When a robotic mower docks, a station's tongue slides into its nose and presses two sprung contacts. This part holds the contacts and stops the tongue.

It stands on the chassis lid. Measure from the lid's top face, the mower's centre line and the line of two 3.9 mm screws, 64 mm to each side. The contacts are strips 12 mm wide, fixed with 2.9 mm screws 17 mm ahead, 21 to each side and 21.5 up. They run forward and hang down 64 mm ahead; the tongue pushes them back by 8, and they dip about 3 as they bend. The tongue, 96 mm wide, must stop 56 mm ahead. Its top edge is 11.5 mm up, give or take 8, and the drives can push with 117 N. The shell's slot in front is 137 mm wide and shifts 10 each way; nobody should see past the ends of this part. It carries 32 V, in the wet. 20,000 a year.

The strips need a firm seat close behind them and free air where they bend. I make a box 21.5 mm high, open below, with a bay 60 mm wide cut into its front. The strips rest on the roof to about 16 mm past their screws, then reach out over the bay, where they can dip and spring back.

The box's two arms beside the bay end 56 mm ahead and stop the tongue. An arch 88 mm wide runs under the middle. It is narrower than the tongue, so even a low tongue lands on the feet outside it. At 184 mm wide the box still reaches past both ends of the slot when the shell is pushed aside.

PC-ABS in a V0 grade suits live contacts. Walls are 2.5 mm with 2 degrees of draft, moulded open side down without slides. Low ribs beside each strip leave 0.2 mm a side and keep it from turning as its screw is tightened.

CAD program (CadQuery, mm):

```python
"""Contact carrier, drawn in its place on the mower.

x points forward from the rear axle, y to the left, z up from the ground.
The lid's top face is at z = 183.5, and the line of the two 3.9 mm screws at x = 364.
"""

import math
import cadquery as cq

BIG_CLEAR = 4.4
SMALL_PILOT = 2.3
SMALL_BOSS = 6.4
WALL = 3.5
SPLIT_Z = 180
LID_Z = SPLIT_Z + WALL
CARRIER, CARRIER_TOP, CARRIER_T = (372, 420, 92, 6), 205, 2.5
CARRIER_ARCH, CARRIER_BAY = (44, 195), (398, 30)  # (half width, height) of the way under its middle; (back, half width) of the bay in which the contacts spring
CARRIER_SCREWS = [(364, 64), (364, -64)]
CONTACTS = [(381, 21), (381, -21)]
CONTACT_W = 12


def lean(height, draft):
    return abs(height) * math.tan(math.radians(draft))


def oblong(rear, front, half, radius, y=0.0):
    return [(rear, y - half, radius), (front, y - half, radius), (front, y + half, radius), (rear, y + half, radius)]


def outline(corners, grow=0.0, z=0.0):
    """A wire from corners (x, y, radius) that run anticlockwise, grown all round."""
    points, arcs = [cq.Vector(x, y, z) for x, y, _ in corners], []
    for k, p in enumerate(points):
        u, v = (p - points[k - 1]).normalized(), (points[(k + 1) % len(points)] - p).normalized()
        turn = math.atan2(u.cross(v).z, u.dot(v))
        corner = p + cq.Vector(u.y + v.y, -u.x - v.x, 0) * (grow / (1 + u.dot(v)))
        r = max(corners[k][2] + grow * math.copysign(1, turn), 0.3)
        reach = r * math.tan(abs(turn) / 2)
        arcs.append((corner - u * reach, corner + (v - u).normalized() * (r / math.cos(turn / 2) - r), corner + v * reach))
    edges = []
    for k, arc in enumerate(arcs):
        edges += [cq.Edge.makeLine(arcs[k - 1][2], arc[0]), cq.Edge.makeThreePointArc(*arc)]
    return cq.Wire.assembleEdges(edges)


def drafted(corners, root, tip, grow=0.0, draft=1.0):
    """An outline drawn from z = root to z = tip with draft."""
    rims = [outline(corners, grow, root), outline(corners, grow - lean(tip - root, draft), tip)]
    return cq.Workplane(obj=cq.Solid.makeLoft(rims, True))


def pegs(points, root, tip, d, draft=1.0):
    """Round bosses or holes, d across at their root."""
    cone = cq.Solid.makeCone(d / 2, d / 2 - lean(tip - root, draft), abs(tip - root), cq.Vector(0, 0, root), cq.Vector(0, 0, tip - root))
    return cq.Workplane("XY").pushPoints(points).eachpoint(lambda loc: cone.moved(loc))


def carrier_plan():
    (rear, front, half, radius), (back, bay) = CARRIER, CARRIER_BAY
    right = [(rear, -half, radius), (front, -half, radius), (front, -bay, 3), (back, -bay, 2)]
    return right + [(x, -y, r) for x, y, r in right[::-1]]


carrier = drafted(carrier_plan(), LID_Z, CARRIER_TOP, draft=2).faces(">Z").edges().fillet(1)
for x, y in CARRIER_SCREWS:
    carrier = carrier.union(drafted(oblong(x - 7, CARRIER[0] + 2, 8, 2, y), LID_Z, LID_Z + 3, draft=2))

# The room inside the carrier, and the way under its middle
half, high = CARRIER_ARCH
carrier = carrier.cut(drafted(carrier_plan(), LID_Z, CARRIER_TOP - CARRIER_T, -CARRIER_T, 2))
carrier = carrier.cut(drafted(oblong(CARRIER[0] - 8, CARRIER[1] + 8, half, 2), LID_Z, high, draft=5))

# A boss for each contact's screw, and ribs that keep it from turning
ribs = (
    cq.Workplane("XY", origin=(0, 0, CARRIER_TOP))
    .pushPoints([(x + 2.5, y + s * (CONTACT_W / 2 + 1)) for x, y in CONTACTS for s in (1, -1)])
    .rect(15, 1.6)
    .extrude(1.5, taper=0.6)
)
carrier = (
    carrier.union(pegs(CONTACTS, CARRIER_TOP - 2, CARRIER_TOP - 11.5, SMALL_BOSS))
    .union(ribs)
    .cut(pegs(CONTACTS, CARRIER_TOP, CARRIER_TOP - 9.5, SMALL_PILOT + 0.1, 0.5))
    .cut(pegs(CARRIER_SCREWS, LID_Z + 3, LID_Z, BIG_CLEAR + 0.2))
)

result = carrier
```
